The shin of a tabletop biped hangs its ankle servo below the knee by this part. Measure from the ankle axis, midway between the servo's two discs.

- Servo case: 20 mm wide, 30 mm up from the axis; its faces lie 17.75 mm to the horn side and 20.75 mm to the other. Both have pilots for 2 mm tapping screws 14, 21 and 28 mm up, 7 mm to each side. On the horn side a ridge 7.6 mm wide and 2 mm high runs up to 17.8 mm.
- Discs of 20 mm turn round the axis, 4 mm off the horn-side face and 1 mm off the other. A fork on them swings 60° each way, its inner faces 25.75 mm to either side.
- Knee bracket: flat face 34.5 mm up, four M2 bolts on a 10 mm square over the datum; heads 1.6 mm high on this part's side.
- Loads: 20 N of weight; 1.67 N m in pitch or sideways.
- Indoors; 4,000 a year.

A channel with two cheeks grips the servo on both faces and leaves the fork free to swing. It is laser cut from 2 mm 5052-H32, bent twice and powder coated.

The cheeks are 38.9 mm apart, 0.4 more than the case, so that it still enters after coating. The case rests on the horn-side cheek, and the screws draw the other one in. Each cheek has four holes, at 14 and 21 mm. It ends 10.8 mm from the axis, 0.8 clear of the discs, and an open notch 8.4 mm wide takes the ridge.

The web's inner face lies 2.5 mm above the case, enough for the 1.6 mm bolt heads. The bolt square is 1.7 mm off the channel's middle, because the case is not centred between its discs. A sideways 1.67 N m gives 41 N at a cheek, and the weight adds 9 N; over 17 mm and a 19.2 x 2 mm section that is about 67 MPa, against about 190 at yield.

CAD program (build123d, mm):

```python
"""Shin holder. The origin lies on the web's outer face, midway between the cheeks; z points down to the ankle and y to the horn side.
The brief's datum on the ankle axis is at (0, 1.7, 34.5)."""

from math import cos, radians, sin
from build123d import *

SHEET, BEND_R = 2, 2
SETBACK = SHEET + BEND_R
SCREW_HOLE = 2.2
BOLT_HOLE = 2.4
CASE_H = 38.5
SPAN = 51.5  # over horn and idler, when the idler is screwed to its bracket
HORN_T = 4
HORN_GAP = 2
BOSS_H = 2
RIDGE_END = 14
CASE_FRONT = SPAN / 2 - HORN_T - HORN_GAP - BOSS_H
CASE_REAR = CASE_FRONT - CASE_H
CASE_SHIFT = (CASE_FRONT + CASE_REAR) / 2
SEAT_ROWS, SEAT_V = (14, 21, 28), 7
SEAT_START = 10.8
SEAT_NOTCH = 4.2
U_W = 24
CENTRE_HOLE = 8
GRID = 10
WEB_HOLES = [(x * GRID / 2, y * GRID / 2) for x in (-1, 1) for y in (-1, 1)]
FORK_PLAY = 0.4  # of a case between two cheeks, 0.28 after the coat; it lies on the front cheek, and the screws draw in the rear one
HOLDER_REACH, HOLDER_LONG, HOLDER_SHIFT = 34.5, CASE_H + FORK_PLAY + 2 * SHEET, CASE_SHIFT - FORK_PLAY / 2
HOLDER_SCREWS = [(u, v) for u in SEAT_ROWS[:2] for v in (-SEAT_V, SEAT_V)]
LOW = Align.MIN
MID = Align.CENTER


def bend(sheet, start, end, angle=90):
    """Adds a bend along an edge of the sheet that lies on this plane; the flange leaves to the left of start-end.
    Gives the flange's plane: x along the edge from its middle, y away from the bend."""
    a, b = sheet.from_local_coords((*start, 0)), sheet.from_local_coords((*end, 0))
    edge = Plane((a + b) / 2, b - a, sheet.z_dir)
    axis = Axis(edge.origin + edge.z_dir * SETBACK, edge.x_dir)
    with BuildSketch(Plane(edge.origin, edge.x_dir, -edge.y_dir)) as section:
        Rectangle((b - a).length, SHEET, align=(MID, LOW))
    revolve(section.sketch, axis, angle)
    normal = edge.z_dir * cos(radians(angle)) - edge.y_dir * sin(radians(angle))
    return Plane(axis.position - normal * SETBACK, edge.x_dir, normal)


def servo_seat(holes):
    """What a plate on the servo's face leaves open: the ridge and the screws."""
    with BuildSketch() as seat:
        SlotCenterToCenter(2 * RIDGE_END, 2 * SEAT_NOTCH)
        with Locations(holes):
            Circle(SCREW_HOLE / 2)
    return seat.sketch


def web_pattern():
    """The square of four bolts round a centre hole that joins brackets to each other or to a horn."""
    with BuildSketch() as pattern:
        Circle(CENTRE_HOLE / 2)
        with Locations(WEB_HOLES):
            Circle(BOLT_HOLE / 2)
    return pattern.sketch


half, axis = HOLDER_LONG / 2 - SETBACK, HOLDER_REACH - SETBACK
with BuildPart() as holder:
    with BuildSketch():
        Rectangle(U_W, 2 * half)
        with Locations((0, -HOLDER_SHIFT)):
            add(web_pattern(), mode=Mode.SUBTRACT)
    extrude(amount=SHEET)
    for s in (1, -1):
        with BuildSketch(bend(Plane.XY, (-s * U_W / 2, s * half), (s * U_W / 2, s * half))) as cheek:
            Rectangle(U_W, axis - SEAT_START, align=(MID, LOW))
            fillet(cheek.vertices().group_by(Axis.Y)[-1], 3)
            with Locations(Location((0, axis), -90)):
                add(servo_seat(HOLDER_SCREWS), mode=Mode.SUBTRACT)
        extrude(amount=SHEET)

result = holder.part
```
